Five sprung keys slide vertically in this part of a finger exerciser, and it stops them at both ends of their stroke. From the middle of its lower face, the keys are at x = 0, ±20.5 and ±41 mm. Their stems are 11.2 mm square, with ribs 6.6 mm wide front and back that make them 12.6 mm deep. A raised stem reaches down to z = 10.5, and its two snap tabs, 6.2 mm wide with tips at y = ±7.1, push up at z = 20.9. A pressed key lands at z = 22.5. The part stands on two end posts and on four pillars, 6.5 x 10.4 mm, at x = ±10.25 and ±30.75, through which 2.2 mm tapping screws rise 7.5 mm into it. Tongues 2.2 mm wide and 2 mm high enter it at x = ±48 to ±49.2. It must stay within 105 x 22 mm. Loads are 21 N up from every key at once, 150 N down from one, and 50 N sideways on a key 16 mm above the top. Yearly need: 100,000.

The two stop heights fix a roof of 1.6 mm, and I give the outer wall the same thickness so that the ABS cools evenly. The shell is open below and tapers by 2.5 degrees, so a plain two-plate injection mould makes it without slides.

Thick guide blocks would sink. Instead, eight ribs, 1.1 mm thick at their lower edge, touch each stem with their tips. The front and back ones stand 4.2 mm either side of the key's axis, which leaves room for the snap tabs between them. The guide has 0.1 mm of play a side at the roof and opens downward by half a degree, so that the core can leave.

The wall bulges round each key and draws in between them. Screw bosses, 4.4 mm across with a 1.8 mm pilot hole, stand there, tied to the walls by ribs that also rest on the pillars. At each end, two ribs leave a 2.5 mm gap for the tongue.

CAD program (FreeCAD, mm):

```python
"""Housing. An even shell, whose roof stops the plungers both ways. Origin: the middle of its open lower face."""

import FreeCAD as App
import Part
from FreeCAD import Vector
from math import atan2, cos, radians, sin, sqrt, tan

LENGTH, DEPTH = 105, 22
KEYS, KEY_PITCH = 5, 20.5
DRAFT = 0.5
KEYS_X = [(i - (KEYS - 1) / 2) * KEY_PITCH for i in range(KEYS)]
PILLARS_X = [x + KEY_PITCH / 2 for x in KEYS_X[:-1]]
HOUSING_H, HOUSING_TAPER, BULGE_R = 22.5, 2.5, 10
TOP_EDGE, LOWER_EDGE = 1, 0.5
BULGE_FLAT, VALLEY_Y, VALLEY_BLEND = 1.5, 6.5, 3  # depth of the waves
WALL = 1.6
RIB_T = 1.1
SMALL_EDGE = 0.3
GUIDE_PLAY, GUIDE_X, GUIDE_Y = 0.1, 4.2, 1.8  # the guide ribs, from a key's axis
SCREW_BOSS_D = 4.4
PILOT_D = 1.8
PILOT_H = 19
STEM_W, STEM_RIB_W, STEM_CORNER, STEM_EDGE = 11.2, 6.6, 1.4, 0.4
STEM_D = 11.2
STEM_RIB_D = 12.6


def lean(height, angle=DRAFT):
    """How far a drafted wall moves in over its height."""
    return height * tan(radians(angle))


def half_wave(z, inset):
    """The rear half of the housing's outline, set in all round and closed along the middle."""
    bulge, valley_y = BULGE_R - inset, VALLEY_Y - inset
    blend = VALLEY_BLEND + inset
    flat = BULGE_FLAT / 2
    end = KEYS_X[-1] + bulge
    # From the centre of a bulge to the centre of the blend beside it
    reach = BULGE_R + VALLEY_BLEND
    rise = VALLEY_Y + VALLEY_BLEND - flat
    run = sqrt(reach**2 - rise**2)
    # Where the bulge meets the blend
    meet_x, meet_y = bulge * run / reach, flat + bulge * rise / reach
    # The middle of the blend
    half_angle = atan2(run, rise) / 2
    mid_x = run - blend * sin(half_angle)
    mid_y = valley_y + blend * (1 - cos(half_angle))

    start = Vector(-end, flat, z)
    outline = [Part.LineSegment(Vector(-end, 0, z), start)]
    for left, right in zip(KEYS_X[:-1], KEYS_X[1:]):
        bulge_end = Vector(left + meet_x, meet_y, z)
        valley_start = Vector(left + run, valley_y, z)
        valley_end = Vector(right - run, valley_y, z)
        next_start = Vector(right - meet_x, meet_y, z)
        outline += [
            Part.Arc(start, Vector(left, flat + bulge, z), bulge_end),
            Part.Arc(bulge_end, Vector(left + mid_x, mid_y, z), valley_start),
            Part.LineSegment(valley_start, valley_end),
            Part.Arc(valley_end, Vector(right - mid_x, mid_y, z), next_start),
        ]
        start = next_start
    outline += [
        Part.Arc(start, Vector(KEYS_X[-1], flat + bulge, z), Vector(end, flat, z)),
        Part.LineSegment(Vector(end, flat, z), Vector(end, 0, z)),
        Part.LineSegment(Vector(end, 0, z), Vector(-end, 0, z)),
    ]
    return Part.Wire([piece.toShape() for piece in outline])


def wave_block(inset, height):
    """The wave drawn up; its walls lean in by the housing's taper."""
    foot = half_wave(0, inset)
    head = half_wave(height, inset + lean(height, HOUSING_TAPER))
    half = Part.makeLoft([foot, head], True, True)
    return half.fuse(half.mirror(Vector(0, 0, 0), Vector(0, 1, 0))).removeSplitter()


def top_edges(shape):
    """The edges round the highest face."""
    return max(shape.Faces, key=lambda face: face.CenterOfMass.z).Edges


def lower_edges(shape):
    """The edges round the lowest face."""
    return min(shape.Faces, key=lambda face: face.CenterOfMass.z).Edges


def rib_row(along, across, places, length, height):
    """Parallel ribs across a plane, which thicken towards the roof."""
    foot, head = RIB_T / 2, RIB_T / 2 + lean(height)
    section = [(-foot, 0), (foot, 0), (head, height), (-head, height), (-foot, 0)]
    row = []
    for place in places:
        points = [across * (place + u) + Vector(0, 0, v) - along * (length / 2) for u, v in section]
        row.append(Part.Face(Part.makePolygon(points)).extrude(along * length))
    return row


def stem_plan(z, width, depth, corner, grown):
    """A rounded rectangle, grown all round."""
    radius = corner + grown
    x, y = width / 2 + grown - radius, depth / 2 + grown - radius
    corners = [
        Part.makeCircle(radius, Vector(cx, cy, z), Vector(0, 0, 1), angle, angle + 90)
        for cx, cy, angle in [(x, y, 0), (-x, y, 90), (-x, -y, 180), (x, -y, 270)]
    ]
    edges = []
    for arc, following in zip(corners, corners[1:] + corners[:1]):
        edges += [arc, Part.makeLine(arc.Vertexes[-1].Point, following.Vertexes[0].Point)]
    return Part.Wire(edges)


def stem_block(width, depth, corner, grown):
    """One rounded block of the stem's guide, grown all round at its foot and narrowing upwards."""
    foot = stem_plan(0, width, depth, corner, grown)
    head = stem_plan(HOUSING_H, width, depth, corner, grown - lean(HOUSING_H))
    return Part.makeLoft([foot, head], True, True)


roof = HOUSING_H - WALL

# Eight ribs guide each stem with their tips; the screw bosses stand between them, tied to the walls
cross_ribs_x = [x + side * GUIDE_X for x in KEYS_X for side in (-1, 1)] + PILLARS_X
boss = Part.makeCone(SCREW_BOSS_D / 2, SCREW_BOSS_D / 2 + lean(roof), roof)
boss.rotate(Vector(0, 0, 0), Vector(0, 0, 1), 90)  # its seam lies inside the cross rib
rib_parts = (
    rib_row(Vector(1, 0, 0), Vector(0, 1, 0), [-GUIDE_Y, GUIDE_Y], LENGTH, roof)
    + rib_row(Vector(0, 1, 0), Vector(1, 0, 0), cross_ribs_x, DEPTH, roof)
    + [boss.translated(Vector(x, 0, 0)) for x in PILLARS_X]
)
ribs = rib_parts[0].multiFuse(rib_parts[1:]).common(wave_block(WALL / 2, roof))

cavity = wave_block(WALL, roof)
cavity = cavity.makeFillet(SMALL_EDGE, top_edges(cavity))

guide_grown = GUIDE_PLAY + lean(HOUSING_H)
guide = stem_block(STEM_W, STEM_D, STEM_CORNER, guide_grown).fuse(
    stem_block(STEM_RIB_W, STEM_RIB_D, STEM_EDGE, guide_grown)
)
pilot = Part.makeCone(PILOT_D / 2, PILOT_D / 2 - lean(PILOT_H), PILOT_H)

housing = wave_block(0, HOUSING_H)
housing = housing.makeFillet(TOP_EDGE, top_edges(housing))
housing = housing.makeFillet(LOWER_EDGE, lower_edges(housing))
housing = housing.cut(cavity).fuse(ribs)
for x in KEYS_X:
    housing = housing.cut(guide.translated(Vector(x, 0, 0)))
for x in PILLARS_X:
    housing = housing.cut(pilot.translated(Vector(x, 0, 0)))

result = housing.removeSplitter()
Part.show(result)
```
